Requirement sheet for the wheel centre of a walk-behind saw cart. The cart has three equal wheels, so 6,000 are needed a year.

- Turns on a fixed steel journal, 19.8 mm in diameter. There are 56.6 mm between the journal's 25 mm shoulder and a 37 mm retaining washer.
- Carries a solid rubber tyre, 200 mm across and 48 mm wide, stretched on without glue. Unstretched, its bore is 143.8 mm over the middle 34.8 mm, and opens to 148.8 mm at both edges, 42 mm apart. It should be stretched by about 3 mm on the diameter and must not walk off sideways.
- Load: 700 N at worst, at walking pace.
- Wet, with abrasive slurry; nobody will grease it.
- Low cost matters more than low rolling drag.

At 6,000 a year a mould pays, and polypropylene neither rusts nor needs grease on a steel journal. The bore is 20 mm and the hub 56 mm long, so 700 N presses with only 0.6 MPa. The bore is drilled after moulding, which removes the gate and gives it a true size.

The tyre sits on a 147 mm seat between two 152 mm flanges, 42 mm over all. That stretches it by 3.2 mm, and the flanges stop it walking. Two mould segments form the groove.

A solid rim would sink and cool slowly. So the rim is a channel, open to one side, with walls of about 3 mm, joined to the hub by a 3.6 mm web. Ten ribs of 2.6 mm brace the web on one side, and ten more stand in the channel under the tyre's seat. The hub's own wall is 3.4 mm, close to the rest, so the part cools evenly.

CAD program (FreeCAD, mm):

```python
"""Wheel hub."""

import math

import FreeCAD as App
import Part
from FreeCAD import Vector

RIM_D = 152
RIM_W = 42
HUB_L = 56
HUB_BORE = 20
RIBS = 10
RIM_SEAT = 147


def turned(profile):
    """A round piece from its (radius, z) section."""
    points = [Vector(x, 0, z) for x, z in profile]
    face = Part.Face(Part.makePolygon(points + points[:1]))
    return face.revolve(Vector(0, 0, 0), Vector(0, 0, 1), 360)


def rib(a, b, width, z0, z1, draft=1):
    """A rib along X from radius a to b that thins from z0 to z1."""
    height = abs(z1 - z0)
    inset = height * math.tan(math.radians(draft))
    x, y = (b - a) / 2, width / 2
    # the wedge narrows along its own Y, which is turned to +Z or -Z
    wedge = Part.makeWedge(-x, 0, -y, inset - y, inset - x,
                           x, height, y, y - inset, x - inset)
    turn = App.Rotation(Vector(1, 0, 0), 90 if z1 > z0 else -90)
    wedge.Placement = App.Placement(Vector((a + b) / 2, 0, z0), turn)
    return wedge


bore = HUB_BORE

r, seat, w, h = RIM_D / 2, RIM_SEAT / 2, RIM_W / 2, HUB_L / 2
section = [(bore / 2, -h), (13.4, -h), (13.9, -1.8), (55, -1.8), (55.6, w - 3.2), (seat - 3.5, w - 3.2), (seat - 2.7, -w), (r, -w), (r, 2.8 - w), (seat, 3.4 - w),
           (seat, w - 3.4), (r, w - 2.8), (r, w), (68, w), (67, w - 1), (56, w - 1), (55, w), (52.6, w), (51.8, 1.8), (13.9, 1.8), (13.4, h), (bore / 2, h)]
hub = turned(section).fuse(turned([(20, 0), (22.8, 0), (22.4, w + 2), (20.4, w + 2)]))

inner_rib = rib(21, 53.5, 2.6, 0, w - 5, 0.6)
outer_rib = rib(54, seat - 1.5, 2.6, w - 2, 6 - w, 0.6)
ribs = []
for i in range(RIBS):
    angle = i * 360 / RIBS
    ribs.append(inner_rib.rotated(Vector(0, 0, 0), Vector(0, 0, 1), angle))
    ribs.append(outer_rib.rotated(Vector(0, 0, 0), Vector(0, 0, 1), angle))

result = hub.multiFuse(ribs).removeSplitter()
Part.show(result)
```
